- Closes the filler of a 5 litre tank of dilute peroxide or hypochlorous acid in a hospital robot. Staff open it daily with gloved fingers.
- Datum: the filler's axis where it meets the cover's outer face; z points outward.
- The tank's neck ends at z -13.3. It is 44 mm outside and has an internal thread 36 x 2, 19 mm deep.
- A flat gasket 34 x 44 x 1.5 mm lies on the neck and is to be squeezed by 0.2 mm.
- The cover has a 58 mm hole round the axis. Tank and cover scatter by a few millimetres, and the cap must never touch the cover.
- It should lie about flush, with nothing to catch a sleeve.
- A pump draws 60 ml/min from the tank, which must not build up a vacuum.
- 200 a year.

PP stands both liquids, and 200 a year don't pay for a threaded mould, so the cap is turned from rod and its grip milled.

The head is 50 mm across, which leaves 4 mm all round in the 58 mm hole. It ends 1 mm above the cover. With nothing to hold from outside, the grip is sunk: two pockets 10 mm deep leave a 7 mm bar across a 43 mm circle, and 5 mm radii keep the corners wipeable.

The head's underside at z -12 presses the gasket to 1.3 mm. Below it a 4 mm relief lets the threading tool run out, then 11 mm of 36 x 2 thread follow, with a lead-in.

A 25 mm hollow from below leaves 3 mm under the pockets. A 2 mm vent runs up through the bar. At 60 ml/min air enters it at 1,000/3.14 = 320 mm/s, so no vacuum builds up.

The part in FreeCAD (millimetres):

```python
"""Filler cap. About flush with the cover, turned by a sunk bar, and vented through it."""

import FreeCAD as App
import Part
from FreeCAD import Vector

RELIEF = 1.5
FILLER_CAP_D = 50
NECK_THREAD = 36
Z = Vector(0, 0, 1)


def turned(profile):
    points = [Vector(r, 0, z) for r, z in profile]
    face = Part.Face(Part.makePolygon(points + points[:1]))
    return face.revolve(Vector(0, 0, 0), Z, 360)


CAP_TOP, CAP_FOOT, CAP_RELIEF, CAP_HOLLOW, CAP_VENT = 1, -27, (-16, -12), (25, -12), 2
CAP_ROUND = 1.5
CAP_PROFILE = [
    (CAP_VENT / 2, CAP_TOP),
    (CAP_VENT / 2, CAP_HOLLOW[1]),
    (CAP_HOLLOW[0] / 2, CAP_HOLLOW[1]),
    (CAP_HOLLOW[0] / 2, CAP_FOOT),
    (NECK_THREAD / 2 - RELIEF, CAP_FOOT),
    (NECK_THREAD / 2, CAP_FOOT + RELIEF),
    (NECK_THREAD / 2, CAP_RELIEF[0]),
    (NECK_THREAD / 2 - RELIEF, CAP_RELIEF[0]),
    (NECK_THREAD / 2 - RELIEF, CAP_RELIEF[1]),
    (FILLER_CAP_D / 2, CAP_RELIEF[1]),
    (FILLER_CAP_D / 2, CAP_TOP),
]
GRIP_D, GRIP_BAR, GRIP_DEEP = 43, 7, 10


def finger_pockets():
    floor = CAP_TOP - GRIP_DEEP
    pockets = Part.makeCylinder(GRIP_D / 2, GRIP_DEEP, Vector(0, 0, floor))
    bar = Part.makeBox(GRIP_D + 2, GRIP_BAR, GRIP_DEEP + 2,
                       Vector(-GRIP_D / 2 - 1, -GRIP_BAR / 2, floor - 1))
    pockets = pockets.cut(bar)
    # the upright edges, where the bar meets the round wall
    corners = [e for e in pockets.Edges if e.BoundBox.ZLength > GRIP_DEEP / 2]
    return pockets.makeFillet(5, corners)


cap = turned(CAP_PROFILE)
rim = [e for e in cap.Edges
       if isinstance(e.Curve, Part.Circle)
       and abs(e.Curve.Radius - FILLER_CAP_D / 2) < 0.01
       and abs(e.Curve.Center.z - CAP_TOP) < 0.01]
cap = cap.makeFillet(CAP_ROUND, rim)
cap = cap.cut(finger_pockets())

result = cap
Part.show(result)
```
